A small brushed motor drives a quadcopter's rotor through one pair of gears. You design the small gear. Heights are in mm below the motor's mounting face.

- Motor shaft: plain, 1.0 across, ending at 4.2. A collar round it reaches down to 0.5.
- Wheel: 77 teeth, module 0.3, pressure angle 20°, profile shift −0.35, in acetal. Its teeth lie between 1.8 and 3.8 at rest and rise by up to 0.5 in flight.
- Centre distance 13.23; reduction 7 to 1.
- At assembly the gear, already on the motor, passes down through a 4.8 hole.
- Torque at the motor: 1.1 mN·m at most, at up to 42,000 rpm.
- No key, flat or adhesive on the shaft.
- The pod's floor lies at 5.5.
- Four for each aircraft, 400,000 a year.

Seven to one against 77 teeth makes 11. So few teeth would be undercut at 20°, so they are shifted outward by 0.35 module, which matches the wheel's −0.35 and keeps the centre distance.

I mould it in nylon, PA6, because two unlike plastics run together better than acetal on acetal. The load is small: 1.1 mN·m at a 1.65 mm pitch radius is 0.67 N.

Grip on the plain shaft is the harder task. The bore is 0.95 mm, held to ±0.03, so it starts 0.02 to 0.08 tight. About 0.9 mm of nylon remains between bore and tooth root to carry that hoop load. At its tightest the bore must stretch by 0.08 in 0.92, about 9%. Nylon fresh from the mould yields at about 4% and may split, so the gears are first conditioned with moisture, then gauged and pressed on.

A length of 3.5 mm, from 0.7 to 4.2 below the motor, covers the wheel's teeth both at rest and lifted, and clears the motor's collar by 0.2. A chamfer at the motor end of the bore starts the press fit.

The model, in FreeCAD:

```python
"""Pinion, on the z axis. z points up toward the motor, whose mounting face lies at z = -2.6."""

import math
import FreeCAD as App
import Part
from FreeCAD import Vector

LEAD_IN = 0.3
MODULE = 0.3
PINION_TEETH = 11
SHIFT = 0.35
MOTOR_SHAFT = 1
PINION_BOTTOM, PINION_LONG, PINION_GRIP = -6.8, 3.5, 0.05


def lead_in(d, z, way):
    """The chamfer at the mouth of a bore that runs up (1) or down (-1) from z."""
    return Part.makeCone(d / 2 + LEAD_IN, d / 2 - 0.1, LEAD_IN + 0.1, Vector(0, 0, z), Vector(0, 0, way))


def spline(points):
    curve = Part.BSplineCurve()
    curve.interpolate(points)
    return curve.toShape()


def teeth(count, shift):
    """Involute teeth of 20 degrees, the first on +x."""
    pitch = MODULE * count / 2
    base, tip, root = pitch * math.cos(math.radians(20)), pitch + MODULE * (1 + shift), pitch - MODULE * (1.25 - shift)
    involute = lambda r: math.tan(a := math.acos(min(base / r, 1))) - a
    thick = MODULE * (math.pi / 2 + 2 * shift * math.tan(math.radians(20)))
    half = lambda r: thick / (2 * pitch) + involute(pitch) - involute(r)
    at = lambda r, a: Vector(r * math.cos(a), r * math.sin(a), 0)
    radii = [max(base, root) + (tip - max(base, root)) * t for t in (0, 0.2, 0.55, 1)]
    edges = []
    for k in range(count):
        a, step = 2 * math.pi * k / count, 2 * math.pi / count
        if root < base:
            edges.append(Part.makeLine(at(root, a - half(root)), at(base, a - half(base))))
        edges.append(spline([at(r, a - half(r)) for r in radii]))
        edges.append(Part.makeLine(at(tip, a - half(tip)), at(tip, a + half(tip))))
        edges.append(spline([at(r, a + half(r)) for r in reversed(radii)]))
        if root < base:
            edges.append(Part.makeLine(at(base, a + half(base)), at(root, a + half(root))))
        edges.append(Part.makeLine(at(root, a + half(root)), at(root, a + step - half(root))))
    return Part.Face(Part.Wire(edges))


def make_pinion():
    bore = MOTOR_SHAFT - PINION_GRIP
    profile = teeth(PINION_TEETH, SHIFT)
    profile.translate(Vector(0, 0, PINION_BOTTOM))
    pinion = profile.extrude(Vector(0, 0, PINION_LONG))
    pinion = pinion.cut(Part.makeCylinder(bore / 2, PINION_LONG + 2, Vector(0, 0, PINION_BOTTOM - 1)))
    return pinion.cut(lead_in(bore, PINION_BOTTOM + PINION_LONG, -1))


result = make_pinion()
Part.show(result)
```
